Two battery packs, together 26 g and pulling with 1.3 N in a hard manoeuvre, ride on this plate under a 10.5 mm wide strap that passes round it. From the craft's centre, x forward and y left, it is screwed with M2 to posts at (25, ±10.8) and (-31, ±8) mm, and it locates two upright camera plates, 1.5 mm thick between y = 7.0 and 8.5 on each side, by tabs from x = 23.7 to 28.5 and by horns that rise from x = 35.5 forward. Between them a camera turns about an axis along y at x = 35.4, 7.3 mm below the plate's underside; its lens head, 11.8 mm across and 6.0 to 9.9 mm ahead of that axis, must be free to tilt up to 57° from level. The plate must keep out of 63.5 mm propeller discs centred at (±36.7, ±44.3), and let a USB plug body, 10.6 mm along x and 8.5 across, come down past its left edge at (-1.3, 11.0); 20,000 are needed a year.

The load is small, so mass and clearance decide the shape. I rout the plate from 1.5 mm phenolic laminate. The plug's body reaches in to y = 6.75, so the left edge is cut back to 6.4 mm beside it; the right edge has a waist at 7.0. The packs' 1.3 N gives at most 18 N·mm on the 56 mm span. The weakest section crosses the rear window nearest the middle, where about 8.5 mm of width is left: 18/3.2, under 6 MPa.

The front swells to 12.9 mm from the middle round the posts, and the plate stays about 1.4 mm clear of the propeller discs. Closed slots take the camera plates' tabs and open notches their horns, with 0.05 mm of play a side and round reliefs for the cutter. Between the notches the front edge is cut back to x = 33.2 in the middle, which just lets the lens head up to its 57°. Two tapered pockets 0.6 mm deep, each with three chevron windows, take out mass.

The part in build123d (millimetres):

```python
"""Top plate."""

from math import acos, radians, sin, tan
from build123d import *

M2_CLEAR = 2.2
TOP_T = 1.5
CHEEK_T = 1.5
FRONT_POST, REAR_POST = (25, 10.8), (-31, 8)
POSTS = [(x, side * y) for x, y in (FRONT_POST, REAR_POST) for side in (-1, 1)]
CHEEK_Y, SLOT_PLAY, RELIEF_R = 7.0, 0.05, 0.6
TOP_TAB = (23.7, 28.5)
HORN_X = 35.5
WAIST_X, WAIST_Y, USB_WAIST_Y, WAIST_NOTCH_R, WAIST_NOTCH_DEPTH = 4.6, 7.0, 6.4, 1.2, 0.8  # the left side passes a USB micro-B overmould, 10.6 x 8.5
USB_WAIST_X = -7.4
POCKET_DEPTH, POCKET_X, POCKET_TAPER = 0.6, (5.8, 24.8), 5.5
POCKET_HALF = 4.8  # at its wide end
CHEVRON_X, CHEVRON_PITCH, CHEVRON_W, CHEVRON_SWEEP = 20.8, 7.4, 2.4, 22


def rounded_line(corners, close=True):
    """Straights and arcs round corners (x, y, radius)."""
    points, ends = [Vector(c[0], c[1]) for c in corners], []
    with BuildLine() as path:
        for k, (p, corner) in enumerate(zip(points, corners)):
            if len(corner) < 3 or not corner[2]:
                ends.append((p, p))
                continue
            u, v = (points[k - 1] - p).normalized(), (points[(k + 1) % len(points)] - p).normalized()
            half = acos(u.dot(v)) / 2
            reach = corner[2] / tan(half)
            ends.append((p + u * reach, p + v * reach))
            ThreePointArc(ends[-1][0], p + (u + v).normalized() * corner[2] * (1 / sin(half) - 1), ends[-1][1])
        for (_, a), (b, _) in zip(ends, ends[1:] + ends[:close]):
            Line(a, b)
    return Wire(path.edges())


def rounded_face(corners):
    face = Face(rounded_line(corners))
    return face if face.normal_at().Z > 0 else -face


def flipped(corners, sx=1, sy=1):
    return [(sx * c[0], sy * c[1], *c[2:]) for c in corners][:: sx * sy]


def both_sides(half):
    """A whole outline from its left half."""
    return half + flipped([c for c in half if c[1]], sy=-1)


def tab_slot(x0, x1, open_end=False, round_back=False):
    """The slot for a camera plate's tab, with reliefs for the cutter at its square ends."""
    with BuildSketch() as slot:
        with Locations(((x0 + x1) / 2, 0)):
            Rectangle(x1 - x0 + 2 * SLOT_PLAY, CHEEK_T + 2 * SLOT_PLAY)
        with Locations(*[(x, 0) for x in (x0 - SLOT_PLAY + RELIEF_R, x1 + SLOT_PLAY - RELIEF_R)[round_back : 2 - open_end]]):
            SlotCenterToCenter(CHEEK_T + 2 * SLOT_PLAY, 2 * RELIEF_R, rotation=90)
        if round_back:
            with Locations((x0 - SLOT_PLAY, 0)):
                Circle(CHEEK_T / 2 + SLOT_PLAY)
    return slot.sketch


CHEEK_LINES = [(0, side * (CHEEK_Y + CHEEK_T / 2)) for side in (-1, 1)]


def pocket_half(x):
    return POCKET_HALF - (POCKET_X[1] - x) * tan(radians(POCKET_TAPER))


def chevron(back, front, tip_r=0.8):
    """A V between two apexes on the middle line; its arms end on the pocket's sides."""
    sweep, taper = tan(radians(CHEVRON_SWEEP)), tan(radians(POCKET_TAPER))
    arm = lambda x: (x + sweep * (y := pocket_half(x) / (1 - sweep * taper)), y, tip_r)
    return rounded_face(both_sides([(front, 0, 0.5), arm(front), arm(back), (back, 0, 1)]))


def top_pocket():
    return chevron(CHEVRON_X - 2 * CHEVRON_PITCH, CHEVRON_X + CHEVRON_W)


def top_profile():
    flank = [(15, 9.7, 30), (8.4, 8.8, 6), (WAIST_X, WAIST_Y, 6)]
    usb_flank = [*flank[:2], (WAIST_X, USB_WAIST_Y, 6), (USB_WAIST_X, USB_WAIST_Y, 4), (-11, 9.1, 4), *flipped(flank[:1], sx=-1)]
    front = [(33.2, 3.3, 3.2), (37.8, 5.8, 1), (37.8, 11, 1.6), (29, 11.6, 20), (FRONT_POST[0], 13.2, 3), (20, 10.6, 20)]
    rear = [(-32.7, 10.7, 2), (-34.2, 5.4, 0.6), (-30.3, 3.5, 4)]
    with BuildSketch() as profile:
        add(rounded_face(front + usb_flank + rear + flipped(front + flank + flipped(flank, sx=-1) + rear, sy=-1)))
        with Locations((0, USB_WAIST_Y - WAIST_NOTCH_DEPTH + WAIST_NOTCH_R)):
            Circle(WAIST_NOTCH_R, mode=Mode.SUBTRACT)
        with Locations(*CHEEK_LINES):
            add(tab_slot(*TOP_TAB), mode=Mode.SUBTRACT)
            add(tab_slot(HORN_X, HORN_X + 4, open_end=True), mode=Mode.SUBTRACT)
        for k in range(3):
            window = chevron(CHEVRON_X - k * CHEVRON_PITCH, CHEVRON_X - k * CHEVRON_PITCH + CHEVRON_W)
            add([window, window.rotate(Axis.Z, 180)], mode=Mode.SUBTRACT)
    return profile.sketch


with BuildPart() as plate:
    extrude(top_profile(), amount=TOP_T)
    with BuildSketch(Plane.XY.offset(TOP_T)):
        with PolarLocations(0, 2):
            add(top_pocket())
    extrude(amount=-POCKET_DEPTH, mode=Mode.SUBTRACT)
    with Locations(*[(*p, TOP_T) for p in POSTS]):
        Hole(M2_CLEAR / 2)

result = plate.part
```
